The lower half of a battery case, for ten lithium cells in a garden robot. Datum: middle of the pack's underside; x toward the plug, z up, mm.

- Cells: Ø18.4 × 65, 47 g each, lying along x in two layers of five, 18.8 apart. The lower layer's axes are at z 12.2. Cells up to Ø18.6 must fit.
- Each end of the cells carries links 0.3 thick and a foam pad of 2.
- The upper half meets it at z 40 and measures 73 × 114. It has posts with pilots for 2.9 mm screws at (±24, ±52).
- The pack slides into a bay that is 115 wide and 50.6 high at its inner end. The door is at x -42, and a foam pad on it presses on the pack within |y| 35.
- It is pulled out by a webbing loop, 10 wide and 0.8 thick.
- The plastic must not feed a fire.
- 20,000 a year.

Lithium cells ask for a flame-retardant case that survives a drop: PC-ABS V0, injection moulded with 2 mm walls and no slides.

The tray is 40 mm deep, so it holds both layers and the upper half is only a shallow cap. Its sides taper by 0.8° for release from the mould. Two cross ribs at x ±20 are hollowed to cells of Ø18.85 and keep the lower layer from rolling. Lengthwise the room is 69 mm at the top, while cells, links and pads add up to 69.6 mm, so the foam is squeezed and stops rattling.

Four wells of Ø5.9 take the screws from below. Their heads sit deep inside under a 3 mm seat, so short screws do and nothing drags in the bay.

An eye for the loop stands 4.2 mm out at the rear. It lies at y 37 to 53, beside the door's foam pad.

CAD program (FreeCAD, mm):

```python
"""Pack tray."""

import math

import FreeCAD as App
import Part
from FreeCAD import Vector

WALL = 3
SIDES = (-1, 1)  # right, left
TAPPING = {2.9: (2.3, 3.3, 6), 3.9: (3.1, 4.3, 7.6), 4.8: (3.8, 5.3, 9)}
CELL_D = 18.4
CELL_PITCH = 18.8
PACK_SIZE = (73, 114, 50)


def slope(degrees):
    return math.tan(math.radians(degrees))


def oblong(x0, x1, y0, y1, r=0):
    return x0, x1, y0, y1, r


def around(at, size, r=0):
    return oblong(at[0] - size[0] / 2, at[0] + size[0] / 2, at[1] - size[1] / 2, at[1] + size[1] / 2, r)


def moved_in(outline, by):
    """The outline with its sides moved inward, all alike; corner radii stay concentric."""
    x0, x1, y0, y1, r = outline
    return oblong(x0 + by, x1 - by, y0 + by, y1 - by, r - by if r else 0)


def ring_of(outline, z=0):
    """The outline as a wire of lines and corner arcs, at the height z."""
    x0, x1, y0, y1, r = outline
    if not r:
        return Part.makePolygon([Vector(x0, y0, z), Vector(x1, y0, z), Vector(x1, y1, z),
                                 Vector(x0, y1, z), Vector(x0, y0, z)])
    corners = []
    for x, y, start in ((x0 + r, y0 + r, 180), (x1 - r, y0 + r, 270), (x1 - r, y1 - r, 0), (x0 + r, y1 - r, 90)):
        angles = [math.radians(start + turn) for turn in (0, 45, 90)]
        corners.append([Vector(x + r * math.cos(a), y + r * math.sin(a), z) for a in angles])
    edges = []
    for c, following in zip(corners, corners[1:] + corners[:1]):
        edges.append(Part.Arc(*c).toShape())
        edges.append(Part.LineSegment(c[-1], following[0]).toShape())
    return Part.Wire(edges)


def prism(outline, z0, z1, draft=0):
    """The outline, drawn from z0 to z1; with draft it narrows toward z1."""
    if draft:
        end = moved_in(outline, abs(z1 - z0) * slope(draft))
        return Part.makeLoft([ring_of(outline, z0), ring_of(end, z1)], True, True)
    return Part.Face(ring_of(outline, z0)).extrude(Vector(0, 0, z1 - z0))


def peg(at, z0, z1, d, draft=0):
    """A round peg of diameter d at z0, which widens toward z1 by its draft."""
    base = Vector(at[0], at[1], z0)
    way = Vector(0, 0, math.copysign(1, z1 - z0))
    h = abs(z1 - z0)
    if draft:
        return Part.makeCone(d / 2, d / 2 + h * slope(draft), h, base, way)
    return Part.makeCylinder(d / 2, h, base, way)


def clearance(at, z0, z1, screw):
    return peg(at, z0, z1, TAPPING[screw][1])


def rib(x, y0, y1, tip, root, t):
    """A rib along y, t thick at its tip and drafted toward its root."""
    return prism(oblong(x - t / 2, x + t / 2, y0, y1), tip, root, -0.6)


PACK_SEAM = 40
PACK_WALL = 2
PACK_PLAN = around((0, 0), PACK_SIZE[:2], 4)
PACK_SCREWS = [(u * 24, v * 52) for u in SIDES for v in SIDES]
CELL_Y = [(k - 2) * CELL_PITCH for k in range(5)]
CELL_Z = [PACK_WALL + 1 + CELL_D * f for f in (0.5, 1.5)]
PACK_RIB_X = 20
LOOP_Y = 45


def cradle(z):
    # takes 18650 cells up to 18.6
    return [Part.makeCylinder((CELL_D + 0.45) / 2, 60, Vector(-30, y, z), Vector(1, 0, 0)) for y in CELL_Y]


tray = prism(PACK_PLAN, PACK_SEAM, 0, 0.8)
tray = tray.cut(prism(moved_in(PACK_PLAN, PACK_WALL), PACK_SEAM, PACK_WALL, 0.8))
ribs = [rib(s * PACK_RIB_X, -46, 46, 8, 1, 1.4).cut(cradle(CELL_Z[0])) for s in SIDES]
tray = tray.multiFuse(ribs).removeSplitter()
limit = prism(moved_in(PACK_PLAN, 0.8), PACK_SEAM, 0, 0.8)
tray = tray.multiFuse([peg(p, PACK_SEAM, 1, 8.8, 0.5).common(limit) for p in PACK_SCREWS]).removeSplitter()
tray = tray.cut([peg(p, PACK_SEAM - WALL, -1, 5.9, 0.5) for p in PACK_SCREWS])
tray = tray.cut([clearance(p, 30, 45, 2.9) for p in PACK_SCREWS])
# An eye for the pull loop
rear = -PACK_SIZE[0] / 2
tray = tray.fuse(prism(oblong(rear - 4.2, rear + 1, LOOP_Y - 8, LOOP_Y + 8, 1), PACK_SEAM - WALL, PACK_SEAM))
tray = tray.removeSplitter()
tray = tray.cut(prism(oblong(rear - 2.2, rear - 0.5, LOOP_Y - 5.5, LOOP_Y + 5.5, 0.5), 30, 45))

result = tray.removeSplitter()
Part.show(result)
```
